- Sets how far a stove door's latch pulls the door in. As the sealing rope wears, the owner removes spacers to tighten it.
- The new rope is squeezed by 3 mm; one step of adjustment should be no more than a third of that.
- Sits between the door's flat back and the latch's guide block, which are 2 mm apart when new.
- Datum: middle of the guide block. Its footprint is 12 mm wide and 64 high, with half the width cut away over the middle 28 mm.
- Two M6 bolts pass through, 22 mm above and below the middle.
- Clamped by the bolts; the latch pulls the guide block away from the door with up to 530 N.
- Warm, indoors, unpainted contact faces.
- Enough for 2,000 doors a year, each filling the 2 mm.

Steps of 1 mm meet the limit, so two spacers of 1 mm fill the gap, and 4,000 are needed a year. Taking out one, then the other, gives two corrections over the rope's life.

Each is laser cut from galvanised sheet. Zinc protects it without paint, and a coat of paint would add to a thickness that has to be right. The outline repeats the guide block's, 12 x 64 with the same 28 mm notch, so the block is supported over its whole face and nothing sticks out. The holes are 6.6 for the M6 bolts and closed all round, so a spacer can't slip out if a bolt works loose. The bolts take the latch's 530 N, so the spacer sees only their clamping.

The model, in FreeCAD:

```python
"""Latch spacer. Taken out to tighten a worn rope"""

import FreeCAD as App
import Part
from FreeCAD import Vector

SIDES = (-1, 1)
M6_CLEAR = 6.6
GUIDE_W, GUIDE_L, GUIDE_PITCH, GUIDE_NOTCH, SHIM_T = 12, 64, 44, 28, 1

GUIDE_BOLTS = [(0, s * GUIDE_PITCH / 2) for s in SIDES]

plate = Part.makeBox(
    GUIDE_W, SHIM_T, GUIDE_L, Vector(-GUIDE_W / 2, -SHIM_T / 2, -GUIDE_L / 2)
)
notch = Part.makeBox(
    GUIDE_W, 3 * SHIM_T, GUIDE_NOTCH, Vector(0, -1.5 * SHIM_T, -GUIDE_NOTCH / 2)
)
holes = [
    Part.makeCylinder(
        M6_CLEAR / 2, 3 * SHIM_T, Vector(x, -1.5 * SHIM_T, z), Vector(0, 1, 0)
    )
    for x, z in GUIDE_BOLTS
]

result = plate.cut([notch] + holes)
Part.show(result)
```
